This flange fixes a robot's arm to its lift carriage. The carriage face is 300 mm wide and 350 mm high, 24 mm thick and can be tapped; its centre is the datum. Keep screws away from the sunk M10 heads in it: sixteen at the corners of 60 mm squares centred 105 mm across and 105 mm up and down, and four at ±12 mm across, 42 mm above and 50 mm below. The arm is a 150 x 150 mm steel tube centred 5 mm below the datum, with two 8 mm ribs beneath it, 54 mm to either side, reaching the lower edge. The joint bears 8.6 kN m of downward bending with the arm straight, and 5 kN m of twist with its elbow at a right angle. It must go back in the same place after removal. Sixty are needed each year.

Bending decides the screws, twist the dowels. The flange uses the whole 300 x 350 mm face, because the ribs reach its lower edge and height gives the upper screws their lever. It is laser-cut from 20 mm S355, which welds well to tube and ribs.

Twelve M16 screws stand round the tube, between the sunk heads: four in the top row at 105 mm, three pairs down the sides, and one pair between the ribs at -150 mm. Pivoting about the lower edge, a top screw carries 8.6 kN m x 0.28 m / 0.452 m² = 5.3 kN, far below its preload.

Two 12 mm dowels, 250 mm apart, bring the arm back to its place. Even if the screws slipped, 5 kN m would put 20 kN on each, or 177 MPa in shear. The dowel holes are finished together with the carriage's.

CAD program (CadQuery, mm):

```python
"""Root flange."""

import cadquery as cq

CLEAR = {5: 5.5, 6: 6.6, 8: 9, 10: 11, 12: 13.5, 16: 17.5}
EDGE = 0.5  # chamfer of cut edges that a hand meets
CARRIAGE_W = 300
CARRIAGE_H = 350
FLANGE_T = 20
FLANGE_SCREWS = [(i * u, v) for u, v in ((105, 105), (35, 105), (110, 35), (110, -35), (105, -105), (30, -150)) for i in (-1, 1)]
FLANGE_DOWELS, DOWEL = [(-125, 0), (125, 0)], 12

result = (
    cq.Workplane("XY")
    .box(CARRIAGE_W, CARRIAGE_H, FLANGE_T, centered=(True, True, False))
    .edges("|Z")
    .fillet(6)
    .faces(">Z")
    .edges()
    .chamfer(EDGE)
    .faces(">Z")
    .workplane(origin=(0, 0, 0))
    .pushPoints(FLANGE_SCREWS)
    .hole(CLEAR[16])
    .pushPoints(FLANGE_DOWELS)
    .hole(DOWEL)
)
```
